- A rotary table clamps work by a spring-pulled drawbar. This piston carries the spring's force to the drawbar, and oil at 25 bar on its rear face pushes it 8 mm forward to release.
- Datum: the cylinder cap's inner face, where the piston rests. All positions are forward of it, at rest.
- Cylinder: 55 mm bore up to a stop shoulder at 18 mm, then 40 mm bore. From 81.5 mm on, the bore is 22 mm.
- Spring: fits a 40 mm hole and a 20 mm rod, lies from 10 to 81.5 mm, and pushes rearward on the piston with up to 4.7 kN.
- Drawbar: 18 mm steel bar, rear end at 86 mm. It is joined on inside the cylinder before the cap is fitted, and must not work loose.
- No oil may reach the spring's side.
- Make 400 a year.

Oil must not pass to the spring, so head and rod are one turned piece with no joint between them to seal.

The 54.92 mm head is 10 mm thick: a 4 mm groove between two 3 mm lands. The groove's floor lies 2.5 mm from the cylinder's bore and squeezes a 3 mm O-ring by 17%. The head's front face seats the spring and meets the stop shoulder after 8 mm.

The 20 mm rod guides the spring from inside. It is 76 mm long, so the step to the thinner drawbar lies 4.5 mm beyond the spring, where no coil can catch on it.

An M10 stud end screws into the drawbar and leaves 4 mm of wall there. Tightened to 25 N m it pulls about 25 / (0.2 x 0.01) = 12.5 kN, well over the spring's 4.7 kN, so the joint stays closed. In the 7.7 mm thread relief that is 12,500 / 46.6 = 270 MPa, plus twist, which calls for 42CrMo4.

An 8 mm hexagon socket in the rear face holds the piston during tightening. It is blind, so it lets no oil through.

The part in CadQuery (millimetres):

```python
"""Draw piston."""

import cadquery as cq

RUN = 0.08
EDGE = 0.5
GLAND_W = 4
GLAND_H = 2.5
RELIEF = 3  # width of the thread relief


def length(steps):
    return sum(long for _, long in steps)


DRAW_BORE = 55
DRAW_PISTON_T = 10
DIE_ROD = 20
HEAD_SCREW_SIZE = 10
DRAW_OUT = [(DRAW_BORE - RUN, DRAW_PISTON_T), (DIE_ROD, 76), (HEAD_SCREW_SIZE, 16)]
# z, width, mouth, root
DRAW_GROOVES = [(3, GLAND_W, DRAW_BORE, DRAW_BORE - 2 * GLAND_H), (length(DRAW_OUT[:2]), RELIEF, HEAD_SCREW_SIZE, 7.7)]
DRAW_KEY, DRAW_PILOT = 8, (8.2, 11)  # a key holds the piston while the drawbar is tightened on it, to 25 N m

(head_d, head_t), *shank = DRAW_OUT
piston = cq.Workplane("XY").circle(head_d / 2).extrude(head_t).edges("%CIRCLE").chamfer(EDGE)
for d, long in shank:
    piston = (
        piston.faces(">Z").workplane(origin=(0, 0, 0))
        .circle(d / 2).extrude(long)
        .faces(">Z").edges().chamfer(EDGE)
    )

for z, width, mouth, root in DRAW_GROOVES:
    ring = (
        cq.Workplane("XY", origin=(0, 0, z))
        .circle(mouth / 2).circle(root / 2)
        .extrude(width)
    )
    piston = piston.cut(ring)

pilot = cq.Workplane("XY").circle(DRAW_PILOT[0] / 2).extrude(DRAW_PILOT[1])
key = (
    cq.Workplane("XY")
    .polygon(6, DRAW_KEY, circumscribed=True)
    .extrude(DRAW_KEY)
    .rotate((0, 0, 0), (0, 0, 1), 30)
)

result = piston.cut(pilot).cut(key)
```
